Two of these finger latches hold down each battery pack of a drone. Make it work with gloves, in rain; 480 a year.

Datum: the axis of its post, at the level of the seated pack's top. When shut, x points over the pack. A quarter turn anticlockwise, seen from above, frees it.

- Post: journal 6 mm across, 7.2 mm high, then a 12 mm washer.
- Pack: its edge is at x 14. Foam lifts it 1.5 mm when free and pushes up with 65 N at each latch.
- Cover underneath, at z −0.5: a stop pip 4 mm across and 2.5 mm high at radius 10.5, 135°; two dimples 3.5 mm across at the same radius, −135° and −45°.
- A 5 mm ball and a spring of 5 mm diameter, 9.5 mm long as fitted, ride in the latch and click into the dimples.

A stop, a click and a cam in one small lever mean pockets from below and bosses on top. Sintered PA12 gives all of that in one piece, without a mould.

The arm is 7 mm thick and reaches 28 mm, so it covers 14 mm of the pack. The hub's 12.5 mm radius stays clear of the pack's edge when the latch is open. The arm's leading underside is ramped: where it first meets the pack it stands about 2.3 mm up, more than the 1.5 mm lift, so turning the latch presses the pack down.

A quarter-ring notch 2.5 mm deep under the hub runs over the pip and stops the latch at both ends. The ball and spring sit in a 5.5 mm pocket, under a boss that rises to 14 mm and leaves 1.6 mm over the spring. An upright fin, 3 mm thick, gives the finger something to push. Sintering holds only about ±0.3 mm. A 6.3 mm bore could come out with no play at all, and a hub 7 mm thick could come out 0.1 mm too thick for the post. So the bore is 6.5 mm, and a 14 mm seat is sunk 0.2 mm under the washer, which leaves the hub 6.8 mm thick there. Every latch then turns as it comes, with 0.2 to 0.8 mm of play in the bore and 0.1 to 0.7 mm under the washer. Pushed up by the pack, the loosest latch tips and stands about 1.2 mm up at the pack's edge; that is less than the foam's 1.5 mm lift, so the pack stays pressed, but only by the foam's last 0.3 mm: with about 13 N there instead of 65 N. When open, its arm can droop only 0.5 mm, onto the cover, and the ramp still meets the pack about 1.8 mm up.

CAD program (CadQuery, mm):

```python
"""Battery latch. A turn button: its ramp presses the pack down on its pads, and the notch under its hub stops on the cover's pip."""

import math
import cadquery as cq

sin = lambda degrees: math.sin(math.radians(degrees))
cos = lambda degrees: math.cos(math.radians(degrees))
POST_JOURNAL = 6
TURN_T = 7
TURN_REACH = 28
TURN_HUB_R = 12.5
TURN_GAP = 0.5
TURN_SEAT_D, TURN_SEAT_DEPTH, TURN_BORE_PLAY = 14, 0.2, 0.5  # room for the scatter of sintering, 0.3 either way
TURN_SWING = 90
DETENT_R, DETENT_ANGLE, DETENT_BALL_D, DETENT_SEAT_D, PIP_ANGLE, PIP_D, PIP_H = 10.5, -135, 5, 3.5, 135, 4, 2.5
DETENT_WIRE = 0.6
DETENT_SPRING_L = 9.5

round_post = lambda angle: (DETENT_R * cos(angle), DETENT_R * sin(angle))
DETENT_AT = round_post(DETENT_ANGLE)
DETENT_BALL_Z = math.sqrt(DETENT_BALL_D ** 2 - DETENT_SEAT_D ** 2) / 2 - TURN_GAP
DETENT_SPRING_Z = DETENT_BALL_Z + math.sqrt(DETENT_WIRE * (DETENT_BALL_D - DETENT_WIRE))
TURN_TOP = 2 * TURN_T

arm = (
    cq.Workplane("XY")
    .polyline([(0, -9), (TURN_REACH, -6), (TURN_REACH, 6), (0, 9)])
    .close()
    .extrude(TURN_T)
    .edges("|Z and >X")
    .fillet(5)
)
ramp = (
    cq.Workplane("YZ", origin=(TURN_HUB_R, 0, 0))
    .polyline([(-9, 0), (-1, 0), (-9, TURN_T / 2)])
    .close()
    .extrude(TURN_REACH - TURN_HUB_R)
)
seat = cq.Workplane("XY", origin=(0, 0, TURN_T - TURN_SEAT_DEPTH)).circle(TURN_SEAT_D / 2).extrude(TURN_SEAT_DEPTH)
grip = (
    cq.Workplane("XY", origin=(8, 0, TURN_T))
    .box(TURN_REACH - 2 - 8, 3, TURN_TOP - TURN_T, centered=(False, True, False))
    .edges("|Z")
    .fillet(1.4)
)
detent = cq.Workplane("XY").center(*DETENT_AT).circle((DETENT_BALL_D + 3) / 2).extrude(TURN_TOP)
detent_bore = (
    cq.Workplane("XY")
    .center(*DETENT_AT)
    .circle((DETENT_BALL_D + 0.5) / 2)
    .extrude(DETENT_SPRING_Z + DETENT_SPRING_L)
)
notch = (
    cq.Workplane("XY", origin=(-PIP_D / 2, -PIP_D / 2, 0))
    .box(TURN_HUB_R + 2 + PIP_D / 2, TURN_HUB_R + 2 + PIP_D / 2, PIP_H, centered=False)
    .rotate((0, 0, 0), (0, 0, 1), PIP_ANGLE - TURN_SWING)
    .cut(cq.Workplane("XY").circle((2 * DETENT_R - PIP_D - 1) / 2).extrude(PIP_H))
)
bore = cq.Workplane("XY").circle((POST_JOURNAL + TURN_BORE_PLAY) / 2).extrude(TURN_T)

result = (
    cq.Workplane("XY")
    .circle(TURN_HUB_R)
    .extrude(TURN_T)
    .union(arm)
    .cut(ramp)
    .cut(seat)  # under the washer
    .union(grip)
    .union(detent)
    .cut(detent_bore)
    .cut(notch)
    .cut(bore)
)
```
